A blown HDPE water tank needs an outlet that opens when the tank is set on its machine and shuts when it is lifted off.

Datum: the end face of the tank's neck, pointing down.

- The neck is 22 mm across, with a 17.5 mm bore.
- Below it is a rubber sleeve with a 10.8 mm bore. Its top is 2 mm below the datum, and its lower end 12 mm below.
- A loose 7 mm steel ball closes the outlet. On the machine, a fixed pin, 2.6 mm across where it enters the outlet, lifts the ball's centre to 4.8 mm below the datum.
- A strainer disc, 13.6 mm across and 1 mm thick, lies above the ball and keeps it in.
- The line beyond has a 4 mm bore and should set the flow.
- Water with detergent, 0.4 m head. The joint to the tank is permanent.
- 12,000 a year.

HDPE welds to an HDPE tank, so I mould this part in it and spin-weld it in. The joint is round, as spinning needs. But slippery HDPE, if smooth all round, would give the driver nothing to turn it by, so the flange has six notches in its underside, open at the rim: 2 mm wide, 1.8 mm inward and 1 mm deep. A spigot 10 mm long, 17.4 mm at its tip and 17.6 mm at its root, enters the neck and binds at the root. A 22 mm flange, 2 mm thick, closes on the neck's face.

The nipple below is 12 mm across, tapering to 11.6 mm with a rounded tip, so it enters the rubber sleeve easily and squeezes it. It ends 11 mm below the datum, inside the sleeve.

The ball rests on the edge of a 5.5 mm hole, its centre 7.3 mm down. The pin lifts it 2.5 mm. Round the pin, 18 mm² stays open, more than the line's 12.6 mm², so the line sets the flow.

A cone guides the ball to its seat. Above it a ledge and a 13.3 mm step grip the strainer.

The part in FreeCAD (millimetres):

```python
"""Outlet body."""

import math
import FreeCAD as App
import Part
from FreeCAD import Vector

DRAIN_D = 22
DRAIN_BORE = 17.5
NOTCH_W, NOTCH_IN, NOTCH_DEPTH = 2, 1.8, 1  # six in the flange's underside, by which the welding driver turns the part


def rounded(previous, corner, following, radius):
    """The arc of that radius that rounds corner, between its two neighbours."""
    before, after = (corner - previous).normalize(), (following - corner).normalize()
    turn = before.getAngle(after)
    leg, rise = radius * math.tan(turn / 2), radius / math.cos(turn / 2) - radius
    middle = corner + (after - before).normalize() * rise
    return Part.Arc(corner - before * leg, middle, corner + after * leg).toShape()


def make_outlet_body():
    """Spin-welded into the solution tank's neck; its nipple plugs into the outlet seal, and its ball shuts it when the tank is lifted."""
    r = DRAIN_BORE / 2
    profile = [(2.75, -11), (5.8, -11), (6, -2), (DRAIN_D / 2, -2), (DRAIN_D / 2, 0), (r + 0.045, 0), (r - 0.045, 10), (r - 1.8, 10), (r - 2.1, 0), (4.4, 0), (4.2, -8.2), (2.75, -9.5)]
    points = [Vector(x, 0, z) for x, z in profile]
    arc = rounded(points[0], points[1], points[2], 0.8)
    start, end = arc.Vertexes[0].Point, arc.Vertexes[-1].Point
    edges = [Part.makeLine(points[0], start), arc]
    edges += Part.makePolygon([end] + points[2:] + [points[0]]).Edges
    body = Part.Face(Part.Wire(edges)).revolve(Vector(0, 0, 0), Vector(0, 0, 1), 360)

    notch = Part.makeBox(NOTCH_IN + 1, NOTCH_W, NOTCH_DEPTH + 1, Vector(DRAIN_D / 2 - NOTCH_IN, -NOTCH_W / 2, -3))
    return body.cut([notch.rotated(Vector(0, 0, 0), Vector(0, 0, 1), 60 * k) for k in range(6)])


result = make_outlet_body()
Part.show(result)
```
